Two pins carry the lower levelling link of a palletizing robot, and each is drawn into its casting from behind by an M12 countersunk screw in the pin's end. This part goes under that screw. It lies on a machined seat, Ø48 where it is sunk into the casting, around a Ø25 hole with a 1 mm chamfer; the pin's end stops 0.5 mm below the seat. The pull is 35 kN, on iron in one place and aluminium in the other. A cap with a Ø45.9 socket, 10 mm deep, is pressed over one of the two, screw and all. Make 600 a year.

Since the pin stops short of the seat, this disc has to bridge the hole and pull on the pin. At 46 mm across it drops into the 48 mm seat with room to spare, and its rim is also the press fit for the cap. It bears on about 1,020 mm² outside the chamfered hole, so 35 kN makes 34 MPa, which is gentle enough for aluminium.

The thickness is 9 mm. The countersink, 26.9 mm wide, takes 6.7 of that and leaves a short straight hole of 13.5 mm below. The screw ends flush, and the cap's 10 mm socket closes over it. C45 is turned from bar, the countersink is cut on the mill, and zinc covers it because one of the pair stays in the open.

The part in build123d (millimetres):

```python
"""Pin washer."""

import math
from collections import namedtuple
from build123d import *

LEAD_IN = 1
STOCK = 3
Eye = namedtuple("Eye", "x z r")
UP = (0, 0, 1)


def square_to(point, way):
    """The plane through a point that looks along way; its x is the piece's x where it can be, else y."""
    return Plane(point, x_dir=(0, 1, 0) if abs(Vector(way).X) > 0.01 else (1, 0, 0), z_dir=way)


PITCH = {3: 0.5, 4: 0.7, 5: 0.8, 6: 1, 8: 1.25, 10: 1.5, 12: 1.75, 16: 2}
CLEAR = {3: 3.2, 5: 5.5, 6: 6.6, 8: 9, 10: 11, 12: 13.5, 16: 17.5}
WASHER_T = 9
SetUp = namedtuple("SetUp", "name up cuts")
Spot = namedtuple("Spot", "name at d stock cored", defaults=(STOCK, 0))  # a round face, cleaned down to at
BackSpot = namedtuple("BackSpot", "name at d stock cored")  # the same behind a wall, reached through its bore
Recess = namedtuple("Recess", "name at length width radius stock")  # an oblong face
Spigot = namedtuple("Spigot", "name at d outside height")
Bore = namedtuple("Bore", "name at d depth cored fit", defaults=(0, True))  # a fit is H7 and has a lead-in
Groove = namedtuple("Groove", "name at d width bore")
Drilled = namedtuple("Drilled", "name spots d depth flat", defaults=(False,))
Reamed = namedtuple("Reamed", "name spots d depth")
Tapped = namedtuple("Tapped", "name spots d depth")
Port = namedtuple("Port", "name spots d depth way")  # a thread of 1 mm pitch for a plug or nipple, whose core hole goes on as the way for oil or grease
Sunk = namedtuple("Sunk", "name spots d")
Turned = namedtuple("Turned", "steps bores tap edge rounds", defaults=((), None, 0.5, (0, 0)))
PIN_WASHER = Turned([(46, WASHER_T)], [(CLEAR[12], WASHER_T)])
PIN_WASHER_CUTS = [SetUp("face", UP, [Sunk("screw head", [Vector(0, 0, WASHER_T)], 26.88)])]


def contour(corners, inset=0.0, plane=Plane.XZ):
    """The face of an outline, inset all round, on a plane."""
    spots = [Vector(c[0], c[1]) for c in corners]
    wraps = [c.r if isinstance(c, Eye) else 0 for c in corners]
    sides = []
    for k, a in enumerate(spots):
        after = (k + 1) % len(spots)
        run = spots[after] - a
        way = run.normalized().rotate(Axis.Z, math.degrees(math.asin((wraps[k] - wraps[after]) / run.length)))
        sides.append(Vector(way.Y, -way.X))
    arcs = []
    for k, corner in enumerate(corners):
        before, after = sides[k - 1], sides[k]
        turn = math.degrees(math.atan2(before.cross(after).Z, before.dot(after)))
        turn = turn % 360 if wraps[k] else turn
        radius, middle = math.copysign(corner[2], turn), before.rotate(Axis.Z, turn / 2)
        centre = spots[k] if wraps[k] else spots[k] - middle * (radius / math.cos(math.radians(turn / 2)))
        arcs.append([plane.from_local_coords(centre + out * (radius - inset)) for out in (before, middle, after)])
    edges = []
    for arc, following in zip(arcs, arcs[1:] + arcs[:1]):
        edges += [Edge.make_three_point_arc(*arc), Edge.make_line(arc[2], following[0])]
    return Face(Wire(edges))


def prism(corners, near, far, edge=0, plane=Plane.XZ):
    """An outline drawn straight from near to far: across y, or along the normal of another plane."""
    if plane == Plane.XZ:
        near, far = -far, -near
    with BuildPart() as body:
        extrude(contour(corners, 0, plane.offset(near)), far - near, dir=plane.z_dir)
        if edge:
            fillet([e for end in body.faces().filter_by(plane) for e in end.edges()], edge)
    return body.part


def oblong(x0, z0, x1, z1, radius):
    return [(x0, z0, radius), (x1, z0, radius), (x1, z1, radius), (x0, z1, radius)]


def sector(radius, start, angle):
    rim = Edge.make_circle(radius, start_angle=start, end_angle=start + angle)
    return Face(Wire([Edge.make_line((0, 0), rim @ 0), rim, Edge.make_line(rim @ 1, (0, 0))]))


def turned_outline(piece):
    """Half the section of a turned piece, as (radius, z), with its edges broken."""
    corners, z = [], 0
    for d, length in piece.steps:
        corners += [(d / 2, z), (d / 2, z + length)]
        z += length
    for d, length in (piece.bores or [(0, z)])[::-1]:
        corners += [(d / 2, z), (d / 2, z - length)]
        z -= length
    outline, rounds = [], dict(zip((0, 2 * len(piece.steps) - 1), piece.rounds))
    for k, corner in enumerate(corners):
        back, ahead = Vector(corners[k - 1]) - Vector(corner), Vector(corners[(k + 1) % len(corners)]) - Vector(corner)
        if corner[0] and ahead.cross(back).Z > 0 and min(back.length, ahead.length) > piece.edge:
            outline += [tuple(Vector(corner) + leg.normalized() * (rounds.get(k) or piece.edge))[:2] for leg in (back, ahead)]
        else:
            outline.append(corner)
    return outline


def half_section(outline):
    return Face(Wire.make_polygon([(r, 0, z) for r, z in outline]))


def drill_point(d, angle=140):
    return d / 2 / math.tan(math.radians(angle / 2))


def tap_drill(thread, depth):
    """Diameter and depth of the hole under a thread."""
    return round(thread - PITCH[thread], 1), depth + 2 * PITCH[thread]


def cut_outline(cut):
    """Half the section of what a cut takes away, as (radius, height over its point)."""
    r = cut.d / 2
    match cut:
        case Spot():
            return [(0, 0), (r, 0), (r, cut.stock + 1), (0, cut.stock + 1)]
        case BackSpot():
            return [(0, 0), (r, 0), (r, -cut.stock - 1), (0, -cut.stock - 1)]
        case Spigot():
            return [(r, 0), (cut.outside / 2, 0), (cut.outside / 2, cut.height + 1), (r - 2, cut.height + 1), (r, cut.height - LEAD_IN)]
        case Bore(fit=True):
            return [(0, -cut.depth), (r, -cut.depth), (r, -LEAD_IN), (r + LEAD_IN, 0), (0, 0)]
        case Bore() | Drilled(flat=True):
            return [(0, -cut.depth), (r, -cut.depth), (r, 1), (0, 1)]
        case Groove():
            return [(0, 0), (r, 0), (r, cut.width), (0, cut.width)]
        case Drilled():
            return [(0, -cut.depth - drill_point(cut.d)), (r, -cut.depth), (r, 1), (0, 1)]
        case Reamed():
            return [(0, -cut.depth - 1 - drill_point(cut.d - 0.2)), (r - 0.1, -cut.depth - 1), (r - 0.1, -cut.depth), (r, -cut.depth), (r, 1), (0, 1)]
        case Tapped():
            core, deep = tap_drill(cut.d, cut.depth)
            return [(0, -deep - drill_point(core)), (core / 2, -deep), (core / 2, -cut.depth), (r, -cut.depth), (r, 1), (0, 1)]
        case Port():
            return [(0, -cut.way - drill_point(cut.d - 1, 118)), (r - 0.5, -cut.way), (r - 0.5, -cut.depth), (r, -cut.depth), (r, 1), (0, 1)]
        case Sunk():
            return [(0, -r), (r, 0), (0, 0)]


def removed(setup):
    """The seats, faces and holes of one set-up: a list of solids for each."""
    found = []
    for cut in setup.cuts:
        if isinstance(cut, Recess):
            solid = prism(oblong(-cut.length / 2, -cut.width / 2, cut.length / 2, cut.width / 2, cut.radius), 0, cut.stock + 1, plane=Plane.XY).solid()
        else:
            solid = Solid.revolve(half_section(cut_outline(cut)), 360, Axis.Z)
        found.append([solid.moved(square_to(spot, setup.up).location) for spot in (cut.spots if "spots" in cut._fields else [cut.at])])
    return found


def turned(shape):
    top = sum(length for _, length in shape.steps)
    with BuildPart() as piece:
        with BuildSketch(Plane.XZ):
            Polygon(*turned_outline(shape), align=None)
            for radius, (d, _), z in zip(shape.rounds, (shape.steps[0], shape.steps[-1]), (shape.rounds[0], top - shape.rounds[1])):
                if radius:
                    add(sector(radius, -90 if z == radius else 0, 90).moved(Pos(d / 2 - radius, z)))
        revolve(axis=Axis.Z)
        if shape.tap:
            revolve(half_section([(r, top + z) for r, z in cut_outline(Tapped("", [], *shape.tap))]), Axis.Z, mode=Mode.SUBTRACT)
    return piece.part


blank = turned(PIN_WASHER)
setups = PIN_WASHER_CUTS

with BuildPart() as piece:
    add(blank)
    for setup in setups:
        for feature in removed(setup):
            add(feature, mode=Mode.SUBTRACT)

result = piece.part
```
